Design the back half of a robot's torso cover. It comes off for service. Heights are from the floor, depths from the shoulder axis.

- Front half meets it at depth 0. Half widths there: 189 at 351 high, 149 at 530, 164 from 720 to 1085, 71 at 1208.
- It stands between a skirt at 351 and a neck ring at 1209. Equipment inside reaches depth 114.
- M4 threads inside both flanks: depth 13, heights 400, 801, 1061.
- Arm shafts, 12 mm, cross the seam at 1120.
- Door 148 × 204, centred at 917, on two flat butt hinges 120 apart, their pins 75 to the right of the middle as seen from behind. Each leaf takes two M3 screws, 24 apart and 13 from the pin.
- Stop button, 22.3 mm hole, at 1062; two 16 mm buttons 50 to each side.
- Air and sound must pass an 80 mm fan at 655 and two 78 mm speakers at 752, ±42 from the middle.

It carries itself, door and buttons. Public indoor use; 120 a year.

Door, hinges and buttons want a plane, while the torso is round. From the waist up I cut the rounded form off at depth 120, which gives a flat back. With a 3 mm wall, the inside is at 117 and clears the equipment by 3 mm.

The shell is some 860 mm tall. At 120 a year I vacuum form it from ABS over one former instead of buying an injection mould. The flanks lean 3° so that it releases.

All openings in the back are routed from one direction. Fan and speakers sit behind slots 5 mm wide at 12 mm pitch, which pass air and sound but keep hands out. The door's opening is 150 × 206 mm, 1 mm larger all round.

At the seam, half-round notches, 16 mm across, clear the arm shafts, so the shell pulls straight back with the arms' drives in place. Six 4.5 mm holes take its screws.

The part in CadQuery (millimetres):

```python
"""Rear shell."""

import math
import cadquery as cq

WALL = 3
DRAFT = 3
CLEAR = {2.5: 2.9, 3: 3.4, 4: 4.5, 5: 5.5, 6: 6.6, 8: 9}
FAR = 400  # from the middle to beyond any cover
HEM_TOP = 351
TORSO_ROWS = [(325, 192, 221, 3.7), (HEM_TOP, 189, 212, 3.7), (390, 184, 191, 3.6), (435, 172, 162, 3.4), (480, 158, 134, 3.2), (530, 149, 117, 3), (575, 154, 121, 3), (630, 160, 127, 3), (720, 164, 132, 3), (870, 164, 137, 3),
              (1010, 164, 140, 3), (1085, 164, 135, 3), (1140, 162, 121, 2.9), (1177, 152, 103, 2.7), (1197, 134, 87, 2.5), (1204, 112, 78, 2.3), (1206, 84, 72, 2.05), (1208, 71, 70, 2), (1213, 69, 69, 2), (1226, 69, 69, 2)]
TORSO_TOP, SEAM, BACK_Y, WAIST_Z = 1208, 0.3, 120, 530  # the rim that slides under the collar, half the gap of a seam, the flat of the back
DOOR = (917, 150, 206)
HINGE_PITCH = 120
HINGE_HOLES = (26, 24)
STOP_Z, STOP_HOLE = 1062, 22.3  # IEC 60947-5-1 panel hole
RESET_X, RELEASE_X, RESET_D = 50, -50, 16  # the reset button and the brakes' release button
VENT_W, VENT_PITCH = 5, 12
BLOCK_Z, SKIRT_BLOCK_Z, BLOCK = (790, 1050), 400, (126, 48, 22)  # shell blocks: inner face, length, height
SEAM_SCREW_Y = 13
SHOULDER_Z = 1120
SHAFT_HOLE = 16
SPEAKER_CUT = 73
SPEAKER_AT = (42, 752)
FAN_Z = 655


def block(x0, x1, y0, y1, z0, z1):
    return cq.Workplane().box(x1 - x0, y1 - y0, z1 - z0, centered=False).translate((x0, y0, z0))


def even(rows, count):
    """Rows at even steps, on curves that pass through the given ones and never overshoot them."""
    steps = [math.dist(a[:3], b[:3]) ** 0.6 for a, b in zip(rows, rows[1:])]
    rates = [[(v - u) / h for u, v in zip(a, b)] for a, b, h in zip(rows, rows[1:], steps)]
    slopes = [rates[0], *([2 * p * q / (p + q) if p * q > 0 else 0 for p, q in zip(a, b)] for a, b in zip(rates, rates[1:])), rates[-1]]
    out = []
    for i in range(count):
        s, k = i * sum(steps) / (count - 1), 0
        while k < len(steps) - 1 and s > steps[k]:
            s, k = s - steps[k], k + 1
        t, h = s / steps[k], steps[k]
        out.append([(1 + 2 * t) * (1 - t) ** 2 * a + t * (1 - t) ** 2 * h * p + t * t * (3 - 2 * t) * b + t * t * (t - 1) * h * q for a, b, p, q in zip(rows[k], rows[k + 1], slopes[k], slopes[k + 1])])
    return out


def neighbours(rows):
    return [(rows[max(k - 1, 0)], row, rows[min(k + 1, len(rows) - 1)]) for k, row in enumerate(rows)]


def half_oval(half, depth, n, angle):
    """A point of half an oval of fullness n; its flanks lean by the draft, and run on past the parting."""
    c, s = math.cos(angle), math.sin(angle)
    r = (abs(c) ** n + max(s, 0) ** n) ** (-1 / n)
    return half * r * c - depth * r * s * c * math.tan(math.radians(DRAFT)), depth * r * s


def torso_body(inset=0):
    """The front half of the torso as a solid, inset under its skin."""
    def point(row, angle):
        x, y = half_oval(*row[1:], angle)
        return cq.Vector(x, -y, row[0])

    sections = []
    for before, row, after in neighbours(even(TORSO_ROWS, 44)):
        points = []
        for a in (i * math.pi / 20 for i in range(-1, 22)):
            rise = cq.Vector(0, 0, 1) if row in (before, after) else point(after, a) - point(before, a)
            points.append(point(row, a) + (point(row, a + 0.01) - point(row, a - 0.01)).cross(rise).normalized() * inset)
        sections.append(cq.Wire.assembleEdges([
            cq.Edge.makeSpline(points, parameters=list(range(len(points)))),
            cq.Edge.makeLine(points[-1], points[0]),
        ]))
    return cq.Workplane(obj=cq.Solid.makeLoft(sections))


def back_body(inset=0):
    """The rear half: the same form turned round, with a flat for the door."""
    return (
        torso_body(inset)
        .rotate((0, 0, 0), (0, 0, 1), 180)
        .cut(block(-200, 200, BACK_Y - inset, 300, WAIST_Z, 1300))
    )


def skin_place(body, start, way):
    """Where a line from start meets the skin, and the outward normal there."""
    point, way = cq.Vector(start), cq.Vector(way)
    for _ in range(10):  # each step goes as far as the skin is near
        point = point + way * cq.Vertex.makeVertex(*point.toTuple()).distance(body.val())
    spot = cq.Vertex.makeVertex(*point.toTuple())
    skin = min(body.faces().vals(), key=spot.distance)
    normal = skin.normalAt(point)
    return point, normal if normal.dot(way) < 0 else normal * -1


def seam_places(body):
    """The screws that hold the rear shell, on both flanks."""
    heights = [SKIRT_BLOCK_Z] + [z + BLOCK[2] / 2 for z in BLOCK_Z]
    return [skin_place(body, (s * FAR, SEAM_SCREW_Y, z), (-s, 0, 0)) for z in heights for s in (1, -1)]


def rear_openings():
    """Door, stop, reset and release buttons, and the slots over fan and speakers."""
    openings = (
        cq.Sketch()
        .push([(0, DOOR[0])]).rect(*DOOR[1:]).reset()
        .vertices().fillet(10).reset()
        .push([(0, STOP_Z)]).circle(STOP_HOLE / 2).reset()
        .push([(RESET_X, STOP_Z), (RELEASE_X, STOP_Z)]).circle(RESET_D / 2 + 0.15).reset()
        .push(hinge_holes(-1)).circle(CLEAR[3] / 2).reset()
    )
    for k in range(-2, 3):
        length = 2 * math.sqrt((SPEAKER_CUT / 2) ** 2 - (k * VENT_PITCH) ** 2)
        places = [(x, z + k * VENT_PITCH) for x, z in ((0, FAN_Z), SPEAKER_AT, (-SPEAKER_AT[0], SPEAKER_AT[1]))]
        openings = openings.push(places).slot(length - VENT_W, VENT_W).reset()
    return openings


def hinge_holes(side):
    return [(-DOOR[1] / 2 + side * HINGE_HOLES[0] / 2, DOOR[0] + a * HINGE_PITCH / 2 + b * HINGE_HOLES[1] / 2) for a in (-1, 1) for b in (-1, 1)]


body = back_body()
shell = (
    body
    .intersect(block(-300, 300, SEAM, 300, HEM_TOP + SEAM, TORSO_TOP))
    .cut(back_body(WALL))
    .cut(cq.Workplane("XZ").placeSketch(rear_openings()).extrude(-300))
)
for s in (1, -1):
    shell = shell.cut(cq.Workplane("YZ", origin=(s * 165, 0, SHOULDER_Z)).circle(SHAFT_HOLE / 2).extrude(15, both=True))
screw_holes = [
    cq.Solid.makeCylinder(CLEAR[4] / 2, 4 * WALL, point - normal * (2 * WALL), normal)
    for point, normal in seam_places(body)
]
shell = shell.cut(cq.Workplane().newObject(screw_holes))

result = shell
```
